A laboratory stand has an L-shaped base of two legs that lies flat on the bench, and you are designing one leg. Datum: the L's outer corner, at bench level.

The second leg is 30 mm square, stainless steel 304, and meets yours at a right angle in a 45° joint. A round socket for the stand's rod, 15.9 mm in diameter and 19 mm long under a 20 mm collar, goes into the top face, 100 mm from the corner and 15 mm from the outer side. A ribbed plug for a 16 mm hole, 14 mm long, closes the free end.

The rod can stand in either leg. When it stands in the other one, yours is the counterweight: it must give about 3 N m about that leg's outer edge, or the stand tips at less than 10°. Spilt water and ethanol are normal. 1,500 a year.

The counterweight decides this part. Solid stainless bar, 30 mm square and 300 mm long, weighs about 1.96 kg with its centre 157 mm from the corner: 1.96 x 9.81 x 0.157 = 3.0 N m. Square tube with a 2 mm wall would give about a quarter of that.

Grade 304 welds to the other leg and bears spills without a coating. The bar is sawn to length with a 45° mitre at one end, so the two square sections meet all round.

A 16 mm hole goes right through, 100 mm from the corner, and leaves 0.1 mm of play for the socket. In the free end, a 16 mm hole, 16 mm deep before the drill's point, takes the 14 mm plug with room to spare. The two holes lie far apart. The bar's long edges have a 1 mm radius.

The model, in build123d:

```python
"""Side leg."""

from build123d import *

CUT = Mode.SUBTRACT
LEG_W, LEG_R, LEG_L, SOCKET_FROM_CORNER = 30, 1, 300, 100
PLUG_HOLE = (16, 16)
BUSH_D = 16


def turned(*corners, mode=Mode.ADD):
    """Revolves corners (diameter, z) or (diameter, z, corner radius) about z."""
    with BuildSketch(Plane.XZ) as section:
        Polygon(*[(c[0] / 2, c[1]) for c in corners], align=None)
        for d, z, r in (c for c in corners if len(c) == 3):
            fillet(section.vertices().sort_by_distance((d / 2, z, 0))[0], r)
    return revolve(section.sketch, Axis.Z, mode=mode)


def drilled(d, depth):
    """A blind hole below z = 0, with the drill's point."""
    return make_round((0, -depth - 0.3 * d), (d, -depth), (d, 0), (0, 0))


def make_round(*corners):
    with BuildPart() as part:
        turned(*corners)
    return part.part


hand = -1

plug_hole = Pos(-LEG_L, -hand * LEG_W / 2, LEG_W / 2) * Rot(0, -90, 0) * drilled(*PLUG_HOLE)
with BuildPart() as leg:
    with BuildSketch(Plane.YZ), Locations((-hand * LEG_W / 2, LEG_W / 2)):
        RectangleRounded(LEG_W, LEG_W, LEG_R)
    extrude(amount=-LEG_L)
    split(bisect_by=Plane((0, 0, 0), z_dir=(-1, hand, 0)))
    with Locations((-SOCKET_FROM_CORNER, -hand * LEG_W / 2, LEG_W)):
        Hole(BUSH_D / 2)
    add(plug_hole, mode=CUT)

result = leg.part
```
